- What it does: closes the open end of a robot joint over its electronics, and comes off for service.
- The joint's body is a 138 mm cylinder. Its rim is cut at 14° to the square. Datum: where the rim's plane crosses the axis.
- Under the rim's highest point a 135 mm round branch leaves the body at right angles. Its top lies 14.1 mm above the datum, and the 3 mm blend between the two ends 0.1 mm under the rim.
- A flat sponge ring, 3 mm thick and 3.5 mm wide, lies on the rim and seals when squeezed to about 2 mm.
- Four posts with M3 threads end 20.6 mm above the datum on a 123 mm circle, at 45° to the slope.
- Board, plugs and wires reach 26 mm above the datum, within 123 mm diameter. Within 10 mm of a post's axis there is only the bare board, its top 15.2 mm above the datum.
- Top no higher than 42 mm above the datum.
- Dust protection IP50, indoors. People lean on it and brush past, so no screw head may stand out.
- Two per arm, 1,200 a year.

A light, closed, insulating shell at 1,200 a year is a moulding. I use PC-ABS with a 2.5 mm wall above the rim and 1° of draft, and part the mould along the slanted rim.

The top is flat, 35.6 mm above the datum, with a 6 mm rounded edge. Its inside stands at 33.1 mm, about 7 mm over the wiring. Four notches, 11 mm wide and 12.5 mm deep, bring the wall down on to the posts, so the M3 heads lie well below the top. The notches open to the side as well, and their flanks have draft.

At the rim an inner ledge stops 2.1 mm above the body along the axis, or 2.04 mm square to the rim, which sets the seal's squeeze once the cap rests on its posts. A skirt reaches 1.4 mm past the body's rim and shields the sponge. It clears the body's cylinder by 0.3 to 0.9 mm, as the draft runs along the slope. At the blend over the branch, though, a sharp inner lower corner on the skirt would clear by only 0.03 mm, less than a coat of paint, and could hold the cap off its posts. So this corner has a 0.6 mm chamfer all round, which leaves 0.2 mm there. A rounded bead, 5 mm high, gives this edge its thickness.

The model, in FreeCAD:

```python
"""Shoulder cap. z = 0 is the far end of the joint's body, its mouth; the brief's datum lies at z = 136.4.
The rim rises toward +x, where the branch, here called the stub, leaves the body."""

import math
import FreeCAD as App
import Part
from FreeCAD import Vector

CAP_WALL, CAP_DRAFT, CAP_FILLET = 2.5, 1, 0.7
BEAD_OUT, BEAD_H, SKIRT_H, SKIRT_PLAY = 1.5, 5, 3.5, 0.3
SKIRT_CHAMFER = 0.6  # keeps the skirt's inner lower corner off the blend over the stub
PILLAR_INSET = 7.5
M3_CLEAR = 3.4

D, TOP, EDGE, SLANT, ROUND = 138, 172, 135, 14, 6
NOTCH_W, NOTCH_H = 11, 12.5
R = D / 2
PILLAR_R = R - PILLAR_INSET
PILLAR_Z = TOP - NOTCH_H - CAP_WALL

ORIGIN, Z_AXIS = Vector(0, 0, 0), Vector(0, 0, 1)


def section(*corners):
    """Half section for a revolve about z, from corners (r, z). A third figure rounds the corner."""
    points = [Vector(corner[0], 0, corner[1]) for corner in corners]
    starts, ends, arcs = [], [], []
    for k, corner in enumerate(corners):
        point = points[k]
        if len(corner) == 2:
            starts.append(point)
            ends.append(point)
            arcs.append(None)
            continue
        radius = corner[2]
        back = (points[k - 1] - point).normalize()
        ahead = (points[(k + 1) % len(points)] - point).normalize()
        half = back.getAngle(ahead) / 2
        setback = radius / math.tan(half)
        middle = point + (back + ahead).normalize() * (radius / math.sin(half) - radius)
        starts.append(point + back * setback)
        ends.append(point + ahead * setback)
        arcs.append(Part.Arc(starts[-1], middle, ends[-1]).toShape())
    edges = []
    for k, arc in enumerate(arcs):
        edges.append(Part.LineSegment(ends[k - 1], starts[k]).toShape())
        if arc:
            edges.append(arc)
    return Part.Face(Part.Wire(edges))


def on_circle(count, circle, z):
    """Places on a bolt circle, half a step off the x axis."""
    return [
        App.Placement(ORIGIN, App.Rotation(Z_AXIS, (k + 0.5) * 360 / count))
        * App.Placement(Vector(circle / 2, 0, z), App.Rotation())
        for k in range(count)
    ]


def above_slant(z):
    """The space above the plane of a cap's rim, which rises toward the stub."""
    block = Part.makeBox(240, 240, 120, Vector(-120, -120, 0))
    block.Placement = App.Placement(Vector(0, 0, z), App.Rotation(Vector(0, 1, 0), -SLANT))
    return block


def cap_notches(grow):
    """The four screw notches of a cap, or with grow the wall behind them."""
    half, floor, top = NOTCH_W / 2 + grow, TOP - NOTCH_H - grow, TOP + 1
    flank = section(
        (0, floor),
        (half, floor, CAP_FILLET + grow),
        (half + (top - floor) * math.tan(math.radians(1.5 * CAP_DRAFT)), top),
        (0, top),
    ).rotated(ORIGIN, Z_AXIS, 90)
    side = flank.extrude(Vector(20, 0, 0))
    notch = flank.revolve(ORIGIN, Z_AXIS, 180)
    notch = notch.multiFuse([side, side.mirror(ORIGIN, Vector(0, 1, 0))]).removeSplitter()
    return [notch.transformed(place.toMatrix()) for place in on_circle(4, 2 * PILLAR_R, 0)]


def cap_cone(grow, top, edge):
    """The drafted drum from which a cap's faces are taken."""
    low, lean = EDGE - R, math.tan(math.radians(CAP_DRAFT))
    r = R + grow
    profile = section((0, low), (r + lean * (EDGE - low), low), (r - lean * (top - EDGE), top, edge), (0, top))
    return profile.revolve(ORIGIN, Z_AXIS, 360)


def cap_skin():
    bead = cap_cone(BEAD_OUT + SKIRT_PLAY, TOP, 1).cut(above_slant(EDGE + BEAD_H))
    bead = bead.makeFillet(1.2, [e for e in bead.Edges if e.CenterOfMass.z > EDGE])
    skin = bead.fuse(cap_cone(0, TOP, ROUND))
    return skin.cut(cap_notches(0)).common(above_slant(EDGE))


def cap_room():
    skirt = cap_cone(2 * SKIRT_PLAY, TOP, 1).cut(above_slant(EDGE + SKIRT_H))

    drum = cap_cone(-CAP_WALL, TOP - CAP_WALL, ROUND - CAP_WALL)
    notches = cap_notches(CAP_WALL)
    hollow = drum.cut(notches)

    # round the edges where the notch walls break through the drum's surface
    broken = []
    for e in hollow.Edges:
        middle = Part.Vertex(e.valueAt((e.FirstParameter + e.LastParameter) / 2))
        on_drum = drum.Shells[0].distToShape(middle)[0] < 0.01
        if on_drum and any(n.Shells[0].distToShape(middle)[0] < 0.01 for n in notches):
            broken.append(e)
    hollow = hollow.makeFillet(CAP_FILLET, broken)

    # screw holes, run 1 mm past the wall on both sides
    hole = Part.makeCylinder(M3_CLEAR / 2 + 0.1, CAP_WALL + 2)
    holes = [hole.transformed(place.toMatrix()) for place in on_circle(4, 2 * PILLAR_R, PILLAR_Z - 1)]
    return skirt.multiFuse([hollow] + holes)


cap = cap_skin().cut(cap_room())
skirt_end = min((f for f in cap.Faces if isinstance(f.Surface, Part.Plane)), key=lambda f: f.CenterOfMass.z)
inner_edges = [e for w in skirt_end.Wires if not w.isSame(skirt_end.OuterWire) for e in w.Edges]
cap = cap.makeChamfer(SKIRT_CHAMFER, inner_edges)

result = cap
Part.show(result)
```
